Three batteries stand in a row on each side of the cockpit, and something has to close the front of each bay. In a nose-in landing at 3 g it must hold the row, 21.6 kg, so 636 N. Cooling air enters the row here.

The bay is 108 mm wide and 281 mm high. It has a 2 mm sheet wall outboard, a 2 mm shelf below, a 3 mm frame plate above, and on the cockpit side a thin steel fire wall. That wall is removable from the cockpit, with M4 screws 98 mm above and below mid-height, 18 mm ahead of the stop's rear face. The front pack is 100 mm wide and starts 0.5 mm from the outboard wall. It has two upright air ways, 8 mm wide and 200 mm tall, 38 mm either side of its middle, starting 20 mm above the shelf. Right and left bays are mirror images. Twelve needed a year.

A shallow tray spans the bay: one face, with four 30 mm flanges turned forward, away from the packs. It is 1.5 mm 5052-H32, laser-cut and bent; the corners are left open, so it folds from one blank.

Seven 4.8 mm rivets hold it: three to the outboard wall, two to the shelf and two to the frame above. Shared evenly, 636 N would be about 91 N each, in shear; with the tube described below, the four at shelf and frame take nearly all of it, up to about 185 N each, where such a rivet holds over 1,000 N. The flange toward the cockpit has two captive M4 nuts, so the fire wall can be unscrewed from the pilot's side.

Two upright slots, 12 × 230 mm, face the pack's air ways. They sit 2 mm nearer the pack's middle than the air ways do, which keeps them away from the outboard bend and still uncovers the full 8 mm width. Only the lowest 6 to 12 mm of the air ways stay covered. Slots and holes are symmetrical about mid-height, so the same part, turned over, fits the other bay.

Alone, the face is too weak for the landing. Between its air ways the pack bears on the 60 mm strip between the slots, and 636 N spread over the pack's 240 mm would bend that strip to about 520 MPa even if its ends are clamped (2.65 N/mm × 230² / 12 = 11,700 N mm, on 22.5 mm³); 5052-H32 yields at 193 MPa. So an upright 20 × 20 × 2 mm square tube of 6061-T6, 274 mm long, is riveted to the front of the face midway between the slots, with six countersunk 3.2 mm blind rivets flush on the pack's side. The landing pushes the tube away from the face, so two of these rivets sit side by side, 8 mm apart, 10 mm from each end of the tube, above and below the slots and close to the flanges. The third pair, at mid-height, keeps the strip from rattling on the tube. The lower pair takes about 370 N, which bends the 12 mm of sheet between it and the flange to about 156 MPa (370 × 12 / 2 = 2,220 N mm, on a width of 38 mm, or 14.25 mm³). Held at its ends alone, the tube sees 25,000 N mm on 787 mm³, or 32 MPa.

The tube is a piece of its own, one for each tray, cut to length and drilled through the holes in the face. The tray in CadQuery (millimetres), with those holes:

```python
"""Pack stop."""

import cadquery as cq

LOW = 474
RING_T = 3
WEB_T = 1.5
RING_LOW = LOW - RING_T
RIVET_HOLE = 4.9
CLINCH = {4: (5.4, 0.9, 7.9, 2), 6: (8.7, 0.9, 11, 4), 8: (10.5, 2.2, 12.7, 5.5)}  # self-clinching nuts: hole, shank, body, height
RACK_X = 314
RACK_IN = 206
SHELF_Z = 190
PACK, PACK_AIRWAY = (100, 180, 240), (38, 8, 200)  # 14 x 6 cells of size 21700; two air ways along their bus plates: place, width, height
STOP_FLANGE, STOP_HOLES_AT = 30, 18  # the tray that ends a pack bay in front
STOP_TUBE_L, STOP_TUBE_RIVETS = 274, (3.3, 6.5, 8, 10)  # the upright tube that stiffens its face; rivets: hole, countersink, pitch across, from the tube's ends
SIDES = (1, -1)

STOP_SIZE = (RACK_X - RACK_IN, RING_LOW - SHELF_Z)


def channel(width, length):
    """A bent sheet along y, with a flange up at either side."""
    outside = (
        cq.Workplane("XY")
        .box(width, length, STOP_FLANGE, centered=(True, True, False))
        .edges("|Y and <Z").fillet(2 * WEB_T)
    )
    inside = (
        cq.Workplane("XY", origin=(0, 0, WEB_T))
        .box(width - 2 * WEB_T, length, STOP_FLANGE - WEB_T, centered=(True, True, False))
        .edges("|Y and <Z").fillet(WEB_T)
    )
    return outside.cut(inside)


PACK_X = RACK_X - PACK[0] / 2 - 0.5


def make_pack_stop():
    """Riveted to outboard wall, shelf and frame, it holds a row of packs in a nose-in landing; their cooling air comes in through its slots.

    The origin is the middle of the rear face; x points outboard, y is upright and z points forward."""
    (width, height), (at, slot, tall) = STOP_SIZE, PACK_AIRWAY
    middle = PACK_X - RACK_IN - width / 2
    stop = channel(width, height - 6 * WEB_T).union(
        channel(height, width - 6 * WEB_T).rotate((0, 0, 0), (0, 0, 1), 90)
    )

    slots = (
        cq.Workplane("XY")
        .pushPoints([(middle + way * (at - 2), 0) for way in SIDES])
        .slot2D(tall + 30, slot + 4, 90)
        .extrude(WEB_T)
    )

    # to the outboard wall, to the fire wall, and to shelf or frame
    web = (
        cq.Workplane("YZ", origin=(width / 2, 0, STOP_HOLES_AT))
        .pushPoints([(y, 0) for y in (-height / 4, 0, height / 4)])
        .circle(RIVET_HOLE / 2)
        .extrude(-3)
    )
    barrier = (
        cq.Workplane("YZ", origin=(-width / 2, 0, STOP_HOLES_AT))
        .pushPoints([(way * 0.7 * height / 2, 0) for way in SIDES])
        .circle(CLINCH[4][0] / 2)
        .extrude(3)
    )
    ends = (
        cq.Workplane("XZ", origin=(0, 0, STOP_HOLES_AT))
        .pushPoints([(way * width / 4, 0) for way in SIDES])
        .circle(RIVET_HOLE / 2)
        .extrude(height / 2 + 1, both=True)
    )
    stop = stop.cut(slots).cut(web).cut(barrier).cut(ends)

    hole, sink, pitch, end = STOP_TUBE_RIVETS
    rear = cq.Workplane(cq.Plane(origin=(middle, 0, 0), xDir=(1, 0, 0), normal=(0, 0, -1)))
    return (
        stop.copyWorkplane(rear)
        .rarray(pitch, STOP_TUBE_L / 2 - end, 2, 3)
        .cskHole(hole, sink, 120)  # sunk on the packs' side; the tube lies in front
    )


result = make_pack_stop()
```
